- People lift this delivery robot by the rear edge of its lid. The part passes that force from the thin plastic skin to the metal frame inside.
- In front: the flat rear face of a lid tube, 20 mm high and 483 mm long.
- Behind: the skin's curved inner face, 11 mm from the tube at its foot and 4 mm at its top.
- Both joints are glued.
- Places: at the middle of the tube and 190 mm to either side.
- Load: half the loaded robot, 330 N upward, possibly all at one place.
- Below lies a flat panel, level with the tube's underside.
- Rain may condense inside; −10 to 35 °C, hotter under the sun.
- 90 a year.

The gap is a wedge with one curved side. Its section is the same all across, so a mill could cut it from bar in a plain vice, but powder printing makes a year's blocks in one batch with no machining. PA12 is tough enough for knocks and takes epoxy well.

- The rear face follows the skin's inner surface exactly, so the glue line is thin and even and the skin is not pulled out of shape.
- The front face is flat and uses the tube's full 20 mm of height.
- The block stands 0.2 mm clear of the tube and 0.2 mm clear of the skin, which is the room for the two glue lines. A block that filled the whole gap would push the skin out by 0.4 mm.
- Each block is 60 mm wide. That gives 60 × 20 = 1,200 mm² of glue on the tube, so 330 N on a single block shears it at under 0.3 MPa. The lid's edge lies 14 mm behind the tube, so the same pull also tips the block: 330 × 14 / (60 × 20² / 6) gives about 1.2 MPa of tension at the foot of that glue, which epoxy still bears on clean, roughened faces. The width also spreads a hand's pull over the skin.
- It is solid. At 11 mm deep tapering to 3.5, hollowing would save a few grams and leave pockets of powder.

The same block serves all three places, because the skin's tail is straight across them.

The model, in CadQuery:

```python
"""Tail block. A wedge between the lid's rear tube (LID_RAIL) and the skin's tail, by which the robot's rear may be lifted.

The middle block, drawn in its place on the robot: x points to the rear, z up from the ground.
The tube's rear face is at x = 308 and its underside at z = 561.
"""

import math
import cadquery as cq

TUBE = 20
RIM_TOP = 549
RIVET_NUT = {4: (6, 9, 1, 11, 4.5), 5: (7, 10, 1, 13, 5.5)}  # hole, head, its height, length, thread
LID_SEAL_FITTED = 11
LID_FRONT, LID_REAR, LID_HALF, LID_BOW = -315, 322, 274, 800
LID_EDGE, LID_TOP = 553, 608
LID_SHOULDER, LID_FULLNESS, LID_DRAFT = 115, 2.9, 3
LID_CORNERS = (28, 16)  # front, rear
LID_WALL = 2.2
LID_UNDER, LID_PANEL = RIM_TOP + LID_SEAL_FITTED, RIVET_NUT[4][2]  # the panel lies flush with the heads of the rivet nuts
LID_RAIL_W = 30
LID_RAIL_X = 293
LID_FRAME_FOOT = LID_UNDER + LID_PANEL
TAIL_BLOCK_L = 60
GLUE = 0.2  # room for the glue, on the tube and again on the skin


def lid_outline(inset, inward=0):
    """The lid in plan, so far inside its edge. Its corners widen toward the crown; inward is a parallel offset."""
    total = inset + inward
    half, front, rear, bow = LID_HALF - total, LID_FRONT + total, LID_REAR - total, LID_BOW - total
    corner = front + bow - math.sqrt(bow**2 - half**2)
    return (
        cq.Sketch()
        .segment((corner, -half), (rear, -half))
        .segment((rear, -half), (rear, half))
        .segment((rear, half), (corner, half))
        .arc((corner, half), (front, 0), (corner, -half))
        .assemble()
        .reset()
        .vertices("<X")
        .fillet(LID_CORNERS[0] + inset / 4 - inward)
        .reset()
        .vertices(">X")
        .fillet(LID_CORNERS[1] + inset / 4 - inward)
        .reset()
    )


def lid_shoulder(turn):
    """How far in from the edge, and how far above it, the lid's shoulder runs."""
    rise = (LID_TOP - LID_EDGE) * math.sin(turn) ** (2 / LID_FULLNESS)
    return cq.Vector(LID_SHOULDER * (1 - abs(math.cos(turn)) ** (2 / LID_FULLNESS)) + rise * math.tan(math.radians(LID_DRAFT)), rise)


def lid_body(wall=0):
    """The cushion of the lid or, with wall, the room inside it."""
    shoulder = cq.Edge.makeSpline([lid_shoulder(math.pi / 2 * (k / 19) ** 1.5) for k in range(20)])
    wires = []
    for k in range(17):
        point, way = shoulder.positionAt((k / 16) ** 1.3), shoulder.tangentAt((k / 16) ** 1.3)
        outline = lid_outline(point.x, wall * way.y).faces().val().outerWire()
        wires.append(outline.moved(cq.Location(cq.Vector(0, 0, LID_EDGE + point.y - wall * way.x))))
    return cq.Solid.makeLoft(wires)


result = (
    cq.Workplane("XY", origin=(LID_RAIL_X + LID_RAIL_W / 2 + GLUE, 0, LID_FRAME_FOOT))
    .box(LID_RAIL_W, TAIL_BLOCK_L, TUBE, centered=(False, True, False))
    .intersect(cq.Workplane(obj=lid_body(LID_WALL + GLUE)))
)
```
